A quadcopter's soft-cased battery is strapped up against the underside of its belly plate. This part lies between them. Datum: rotor centre, rear toward +y, millimetres.

- Battery: 32 wide, from y 2 to y 62, 102 g. It must not slide when the robot accelerates at up to about 3 g.
- Above the part is a 2 mm layer stuck to the plate. It is cut away at both rear corners, outside x ±8 and behind y 25.
- In those openings sit screw heads, 5.7 across and 1.65 high, at (±12, 29). They must not press into the battery, yet a hexagon key must reach them with this part in place.
- The plate ends at y 40 and is 32 wide there.
- Thickness at most 2.
- Needed: five a year.

Grip and a soft face both point to rubber. I laser cut the pad from 1 mm self-adhesive sheet, which needs no tool and sticks to the layer above.

It is 30 mm wide and 48 mm long, and ends flush with the plate at y 40. That puts 38 mm of its length against the battery. At 3 g the battery pulls with 0.102 x 9.81 x 3 = 3 N, which the strapped rubber holds by friction.

The screw heads lie 0.35 mm inside the 2 mm layer, and the pad covers them, so the battery's case never meets metal.

To let the key in, a 1 mm slit runs 7 mm inward from each side at y 25. Behind it the corner has no layer to stick to, so it is a free flap. The sheet's backing paper is cut along x ±8 and stays on the flaps, or their glue would catch on the screw heads. The flap folds back to bare the screw and lies flat again afterwards. The outer corners are rounded to 3 mm.

The model, in OpenSCAD:

```openscad
// Battery pad. Grips the battery and keeps the screw heads off its pouch.

$fn = 96;

PAD_T = 1;
PAD_W = 30;
PAD_L = 48;
PAD_Y = 16;
PAD_R = 3;
FLAP_W = 7;
FLAP_Y = 25;
SLIT_W = 1;
SIDES = [-1, 1];

module slot(length, width) {
    hull()
        for (s = SIDES)
            translate([s * (length - width) / 2, 0])
                circle(d = width);
}

// Two slits free the rear corners as flaps, which fold back for the key.
module pad_outline() {
    difference() {
        translate([0, PAD_Y])
            offset(r = PAD_R)
                square([PAD_W - 2 * PAD_R, PAD_L - 2 * PAD_R], center = true);
        for (s = SIDES)
            translate([s * PAD_W / 2, FLAP_Y])
                slot(2 * FLAP_W, SLIT_W);
    }
}

linear_extrude(PAD_T)
    pad_outline();
```
